The upper half of a tow handle's grip is needed. Its datum is the case's rear face, the handle's centreline, and the plane through the two tubes' axes, where the halves meet.

The tubes are 13 mm across with 1 mm walls, 61 mm either side, and end 30 mm out. Each has a 4.2 mm cross hole, 14 mm out, to carry the pull. Inside runs a 6 mm rod that must stay free. Pushed in, the grip stops against collars standing 2.5 mm out, and fingers must still get behind it.

A button, 40 x 13 mm, comes out through the middle of the outer side and moves 6 mm inward. Its yoke, 134 x 10 x 3 mm, rests 36 to 39 mm out, and a spring pushes it outward against this part. Two 2.9 mm screws come from the lower half, 32 mm out and 76 either side, and reach 6.5 mm above the joint plane.

Pull: 200 N in all. 4,000 a year, bare hands, any weather.

With a hollow for the button, bosses and a rounded outside, this is a moulding. ABS is tough, and 2 mm walls with draft let it leave a simple two-part tool.

The bar is 170 mm wide, 27 mm deep at its crown, and 10.5 mm high in this half, with an 8 mm edge radius for the palm. It starts 22 mm from the case, which leaves room for fingers when the handle is in. Two stems, 22 mm wide, reach back to the collars and are the inward stop.

In each stem a 4 mm peg enters the tube's cross hole and ends 4 mm from the axis, 1 mm clear of the rod. With matching pegs in the lower half, four share the 200 N at about 4 MPa. End walls and thin saddles cradle the tubes.

Two ribs, 28 mm either side of the centre, stop the yoke. The button's opening has 0.5 mm of play. Screw bosses have 2.3 mm holes, 7.5 deep.

CAD program (FreeCAD, mm):

```python
"""Grip top."""

import math

import FreeCAD as App
import Part
from FreeCAD import Vector

SIDES = (-1, 1)
PLAY = 0.5
TUBE_Y = 61
INNER_D = 13
PUSH = 6
COLLAR_T = 2.5
ROD_D = 6
GRIP_HALF, GRIP_X, GRIP_CROWN, GRIP_END_R, GRIP_H, GRIP_R, GRIP_WALL = 85, 22, 49, 10, 10.5, 8, 2
STEM_W, STEM_H, TUBE_END, PEG_X, GRIP_SCREW = 22, 9.5, 30, 14, (32, 76)  # pegs and screws in the grip
BUTTON = (40, 13)
YOKE_X = TUBE_END + PUSH
YOKE = (3, 134, 10)

X = Vector(1, 0, 0)
Y = Vector(0, 1, 0)
Z = Vector(0, 0, 1)
DRAFT = math.tan(math.radians(1.5))


def edges_at(shape, z):
    """The edges of a shape that lie at height z."""
    return [e for e in shape.Edges if all(abs(v.Z - z) < 1e-6 for v in e.Vertexes)]


def sector(centre, inner, outer, height, start, sweep):
    """A sector round a vertical axis, from the start angle, with a drafted outer wall."""
    profile = Part.Face(Part.makePolygon([
        Vector(inner, 0, 0),
        Vector(outer, 0, 0),
        Vector(outer - height * DRAFT, 0, height),
        Vector(inner, 0, height),
        Vector(inner, 0, 0),
    ]))
    solid = profile.revolve(Vector(), Z, sweep)
    return solid.rotated(Vector(), Z, start).translated(centre)


def grip_body(wall):
    """Half of the grip above z = 0, from the rear wall's face; with a wall, the room inside it."""
    y, r = GRIP_HALF - GRIP_END_R, GRIP_END_R - wall
    rise = GRIP_CROWN - GRIP_X - 2 * GRIP_END_R
    crown = (y * y + rise * rise) / (2 * rise)
    end_x = GRIP_X + GRIP_END_R
    tip = math.degrees(math.asin(y / crown))
    height = GRIP_H - wall
    rear = GRIP_X + wall
    back = Part.Face(Part.makePolygon([
        Vector(rear, -y, 0),
        Vector(end_x, -y, 0),
        Vector(end_x, -y, height),
        Vector(rear + height * DRAFT, -y, height),
        Vector(rear, -y, 0),
    ])).extrude(Vector(0, 2 * y, 0))
    a, b = Vector(end_x, -y, 0), Vector(end_x, y, 0)
    middle = Part.Face(Part.Wire([
        Part.Arc(a, Vector(end_x + rise, 0, 0), b).toShape(),
        Part.makeLine(b, a),
    ])).extrude(Vector(0, 0, height))
    front = sector(Vector(end_x + rise - crown, 0, 0), crown, crown + r, height, -tip, 2 * tip)
    ends = [
        sector(a, 0, r, height, 180, 180 - tip),
        sector(b, 0, r, height, tip, 180 - tip),
    ]
    grip = back.multiFuse([middle, front] + ends).removeSplitter().Solids[0]
    grip = grip.makeFillet(GRIP_R - wall, edges_at(grip, height))

    height = STEM_H - wall
    inset = height * DRAFT
    x0, x1 = COLLAR_T + wall, COLLAR_T + TUBE_END
    half = STEM_W / 2 - wall
    stem = Part.makeWedge(
        x0, 0, -half, -half + inset, x0 + inset,
        x1, height, half, half - inset, x1 - inset,
    )
    stem = stem.rotated(Vector(), X, 90).translated(Vector(0, TUBE_Y, 0))
    long_edges = [
        e for e in edges_at(stem, height)
        if abs(e.Vertexes[0].Y - e.Vertexes[1].Y) < 1e-6
    ]
    stem = stem.makeFillet(GRIP_R - 1 - wall, long_edges)
    return grip.fuse(stem).fuse(stem.mirror(Vector(), Y)).removeSplitter()


def rib(x, y, length, width):
    """A rib centred on x, y that widens by 1 degree a side towards the roof."""
    grow = 2 * GRIP_H * math.tan(math.radians(1))
    sections = []
    for z, g in ((0, 0), (GRIP_H, grow)):
        a, b = (length + g) / 2, (width + g) / 2
        sections.append(Part.makePolygon([
            Vector(x - a, y - b, z),
            Vector(x + a, y - b, z),
            Vector(x + a, y + b, z),
            Vector(x - a, y + b, z),
            Vector(x - a, y - b, z),
        ]))
    return Part.makeLoft(sections, True, True)


screws = [Vector(GRIP_SCREW[0], s * GRIP_SCREW[1], 0) for s in SIDES]

room = grip_body(GRIP_WALL)
for p in screws:
    room = room.cut(Part.makeCone(3.1, 3.1 + GRIP_H * math.tan(math.radians(1)), GRIP_H, p))
rib_l = GRIP_CROWN - YOKE_X
for s in SIDES:
    room = room.cut(rib(GRIP_X + 3, s * TUBE_Y, 1.4, STEM_W - 2))  # saddles for the tubes
    room = room.cut(rib(YOKE_X + YOKE[0] + rib_l / 2, s * 28, rib_l, 1.4))  # ribs that stop the button
    peg = Part.makeCone(1.95, 2.05, 5, Vector(PEG_X, s * TUBE_Y, ROD_D / 2 + 1), Z)
    room = room.cut(peg)

slot_r = (BUTTON[1] + PLAY) / 2
slot_y = (BUTTON[0] + PLAY) / 2 - slot_r
slot_x = YOKE_X + YOKE[0]
a, b = Vector(slot_x, -slot_y, -slot_r), Vector(slot_x, slot_y, -slot_r)
c, d = Vector(slot_x, slot_y, slot_r), Vector(slot_x, -slot_y, slot_r)
slot = Part.Wire([
    Part.makeLine(a, b),
    Part.Arc(b, Vector(slot_x, slot_y + slot_r, 0), c).toShape(),
    Part.makeLine(c, d),
    Part.Arc(d, Vector(slot_x, -slot_y - slot_r, 0), a).toShape(),
])
button_slot = Part.Face(slot).extrude(Vector(GRIP_CROWN, 0, 0))

result = grip_body(0).cut(room)
for s in SIDES:
    tube_end = Part.makeCylinder(INNER_D / 2, PEG_X - 4, Vector(0, s * TUBE_Y, 0), X)
    tube_seat = Part.makeCylinder(INNER_D / 2, TUBE_END - PEG_X - 4, Vector(PEG_X + 4, s * TUBE_Y, 0), X)
    result = result.cut(tube_end).cut(tube_seat)
result = result.cut(button_slot)
for p in screws:
    result = result.cut(Part.makeCylinder(2.3 / 2, 7.5, p))
result = result.removeSplitter()

Part.show(result)
```
